- Sheet for the core that carries a servo motor's magnets on its shaft.
- Shaft seat: 36.05 mm. Two 6 mm wide keys, opposite each other, stand 2.5 mm out of it.
- Eight magnets lie round the core, each 24 mm wide and 4 mm thick with a flat back. Their crowns must reach a radius of 36 mm from the shaft axis.
- The core has three equal blocks. The magnets of each block sit 5° further round than those of the one before, while the keys run straight through.
- Torque: 66 N m peak, reversing. Speed: 4,500 rpm.
- 294 sheets to a motor, 2.94 million a year.

All three blocks should use the same sheet, because a second progressive die would double the tooling. So the bore has three pairs of key notches, at 0°, 130° and 230°. Against the 45° spacing of the magnets these give offsets of 0°, +5° and -5°. Each notch clears its key by 0.2 mm in width and 0.3 mm in height.

The outline is an octagon, 64 mm across its flats, which puts the 4 mm magnets at 36 mm. Small nibs at the corners locate each magnet sideways with about 0.2 mm of play a side. Eight 6 mm holes, one behind the middle of each magnet, take out some weight.

Rotor iron sees a nearly steady field, so 0.5 mm M400-50A is enough. The 36 mm bore presses on the shaft by 0.05 mm. Varnish on the strip bonds 98 sheets into a block.

CAD program (CadQuery, mm):

```python
"""Rotor lamination."""

import math
import cadquery as cq

CORE_NOTCH_W = 6.2
CORE_NOTCH_DEPTH = 2.8
POLES = 8
SKEW = 5
CORE_FLAT, CORE_SEAT, CORE_HOLE, CORE_HOLE_AT, CORE_NIB = 32, 36, 6, 26, 1
ROTOR_SHEET = 0.5
CORE_KEY_TURNS = (0, 180)  # two keys face each other, so that keys, keyways and notches balance
CORE_NOTCHES = (135 - SKEW, 0, 225 + SKEW)  # each row takes the keys in another pair of notches

corner = CORE_FLAT / math.cos(math.pi / POLES)

nib = (
    cq.Workplane("XY")
    .box(2 * CORE_NIB, 2 * CORE_NIB, ROTOR_SHEET, centered=(True, True, False))
    .edges("|Z")
    .fillet(0.4)
)
notch = (
    cq.Workplane("XY")
    .box(2 * CORE_NOTCH_DEPTH, CORE_NOTCH_W, ROTOR_SHEET, centered=(True, True, False))
    .edges("|Z")
    .fillet(0.3)
)

nibs = cq.Workplane("XY").polarArray(corner, 0, 360, POLES).eachpoint(lambda loc: nib.val().moved(loc))

lamination = (
    cq.Workplane("XY")
    .polygon(POLES, 2 * corner)
    .circle(CORE_SEAT / 2)
    .extrude(ROTOR_SHEET)
    .union(nibs)
    .polarArray(CORE_HOLE_AT, 180 / POLES, 360, POLES)
    .circle(CORE_HOLE / 2)
    .cutBlind(ROTOR_SHEET)
)

for angle in CORE_NOTCHES:
    for turn in CORE_KEY_TURNS:
        lamination = lamination.cut(
            notch.translate((CORE_SEAT / 2, 0, 0)).rotate((0, 0, 0), (0, 0, 1), angle + turn)
        )

result = lamination
```
